Our drone's camera sits in what should look like a cinema lens. This part is the barrel. Datum: the lens axis, with x forward from the camera head's front face.

The head has a round recess, 26.9 mm across and 0.6 deep, for the barrel's rear end. Two lugs of the head reach forward beside it with inner faces at y ±13.6, and M2 screws through them at x 3.0 end at y ±11.0. The lugs are 6.8 mm wide, with round ends about the screws.

The camera is 20 mm wide and 19.5 high with 5 mm corners. It must slide in from behind on its cable and ends with its body at x 5.7 to 19.2. Each side has two M2 threads, 3.2 deep, at x 15.6, 3.2 above and below the axis; the screws are 5 mm long. A hood meets the barrel at x 19.5, and its two tongues, 1.2 thick and 10.6 high, lie against the camera's sides back to x 13. Quantity: 150 a year.

The camera has to pass right through, so the bore is its own outline plus 0.3 mm all round, with a chamfered mouth. At the bore's corners a rear diameter of 26.6 mm still leaves about 1.1 mm of wall. Forward of that the outside steps up to 28 mm, with grooves and flat side panels that make it read as a lens.

From x 12.7 the bore widens at the sides for the hood's tongues. The camera's screw heads sit in recesses at y ±12.6. Each screw then crosses 1.2 mm of barrel and 1.2 mm of tongue and bites 2.4 mm into the camera, so one set of screws holds three parts.

Flat seats at y ±13.5 take the head's lugs, with brass inserts in them. The lug screws end 0.7 mm clear of the camera's way.

I print it in PA12 powder with its axis upright, so that it comes out round.

CAD program (FreeCAD, mm):

```python
"""Lens barrel. Stepped barrel about x; it sits in the camera head's front wall, and the camera slides in from behind.

The head's front face, x 0 in the brief, lies at x = 23 here."""

import FreeCAD as App
import Part
from FreeCAD import Vector

M2_CLEAR = 2.2
INSERT_D = 3.0
PLAY = 0.3
PUSH = 0.1
LEAD_IN = 0.4
BARREL = [(23, 13.3), (25.6, 13.3), (26, 13.9), (28, 13.9), (28.4, 13.4), (36.4, 13.4), (37, 14), (39.6, 14), (39.9, 13.6), (40.2, 14), (42.5, 14)]  # x, radius
LUG_X = 26.0
LUG_Y = 13.5
LUG_R = 3.4
PANEL_X, PANEL_H, PANEL_Y = (31.0, 41.6), 13.0, 14.1
SLIDER_AT, SLIDER = (33.2, 3.0), (2.4, 1.4, 0.5)
CAMERA = (21.2, 20.0, 19.5)
CAMERA_R = 5.0
CAMERA_SCREW_X, CAMERA_SCREW_PITCH, CAMERA_SEAT = 38.6, 6.4, 12.6
TONGUE_X, TONGUE_H, TONGUE_T = 36.0, 10.6, 1.2
CAMERA_WAY = (CAMERA[1] + 2 * PLAY, CAMERA[2] + 2 * PLAY, CAMERA_R + PLAY)  # the camera passes through wall and barrel on its lead
LENS_SEAT = 0.6
SIDES = (-1, 1)


def cross_plane(x, z=0):
    """Placement for (y, z) outlines; they extrude toward +x."""
    return App.Placement(Vector(x, 0, z), App.Rotation(Vector(1, 1, 1), 120))


def rounded_rectangle(width, height, radius, placement):
    """A centred rectangular wire with rounded corners."""
    w, h = width / 2, height / 2
    x, y = w - radius, h - radius
    up = Vector(0, 0, 1)
    wire = Part.Wire([
        Part.makeLine(Vector(w, -y, 0), Vector(w, y, 0)),
        Part.makeCircle(radius, Vector(x, y, 0), up, 0, 90),
        Part.makeLine(Vector(x, h, 0), Vector(-x, h, 0)),
        Part.makeCircle(radius, Vector(-x, y, 0), up, 90, 180),
        Part.makeLine(Vector(-w, y, 0), Vector(-w, -y, 0)),
        Part.makeCircle(radius, Vector(-x, -y, 0), up, 180, 270),
        Part.makeLine(Vector(-x, -h, 0), Vector(x, -h, 0)),
        Part.makeCircle(radius, Vector(x, -y, 0), up, 270, 360),
    ])
    wire.Placement = placement
    return wire


(start, root), end = BARREL[0], BARREL[-1][0]
back = start - LENS_SEAT
points = [(back, 0), (back, root - PLAY), (back + PLAY, root), *BARREL[1:], (end, 0), (back, 0)]
profile = Part.Face(Part.makePolygon([Vector(x, r, 0) for x, r in points]))
barrel = profile.revolve(Vector(0, 0, 0), Vector(1, 0, 0), 360)

# switch panels
panel_place = App.Placement(Vector(sum(PANEL_X) / 2, PANEL_Y, 0), App.Rotation(Vector(1, 0, 0), 90))
panel = Part.Face(rounded_rectangle(PANEL_X[1] - PANEL_X[0], PANEL_H, 1.5, panel_place))
barrel = barrel.fuse(panel.extrude(Vector(0, -2 * PANEL_Y, 0))).removeSplitter()

slider_y = PANEL_Y + SLIDER[2]
sliders = Part.makeBox(
    SLIDER[0], 2 * slider_y, SLIDER[1],
    Vector(SLIDER_AT[0] - SLIDER[0] / 2, -slider_y, SLIDER_AT[1] - SLIDER[1] / 2),
)
barrel = barrel.fuse(sliders).removeSplitter()

# seats for the head's lugs
for s in SIDES:
    out = Vector(0, s, 0)
    seat = Vector(LUG_X, s * LUG_Y, 0)
    barrel = barrel.fuse(Part.makeCone(LUG_R - 1, LUG_R - 1 - LEAD_IN, LEAD_IN, seat - out * LEAD_IN, out)).removeSplitter()
    barrel = barrel.cut(Part.makeCylinder(LUG_R + PLAY, 3, seat, out))
    barrel = barrel.cut(Part.makeCylinder(INSERT_D / 2, LUG_Y, seat, -out))

way = rounded_rectangle(*CAMERA_WAY, cross_plane(back))
barrel = barrel.cut(Part.Face(way).extrude(Vector(end, 0, 0)))
lead = Part.makeLoft([
    rounded_rectangle(CAMERA_WAY[0] + 2 * LEAD_IN, CAMERA_WAY[1] + 2 * LEAD_IN, CAMERA_WAY[2] + LEAD_IN, cross_plane(back)),
    rounded_rectangle(*CAMERA_WAY, cross_plane(back + LEAD_IN)),
], True, True)
barrel = barrel.cut(lead)

tongue_w, tongue_h = CAMERA[1] + 2 * TONGUE_T + 4 * PUSH, TONGUE_H + 2 * PUSH
barrel = barrel.cut(Part.makeBox(end, tongue_w, tongue_h, Vector(TONGUE_X - PLAY, -tongue_w / 2, -tongue_h / 2)))

for s in SIDES:
    for k in SIDES:
        out = Vector(0, s, 0)
        z = k * CAMERA_SCREW_PITCH / 2
        barrel = barrel.cut(Part.makeCylinder(M2_CLEAR / 2, 4, Vector(CAMERA_SCREW_X, s * PANEL_Y, z), -out))
        barrel = barrel.cut(Part.makeCylinder(2.1, 4, Vector(CAMERA_SCREW_X, s * CAMERA_SEAT, z), out))

result = barrel.removeSplitter()
Part.show(result)
```
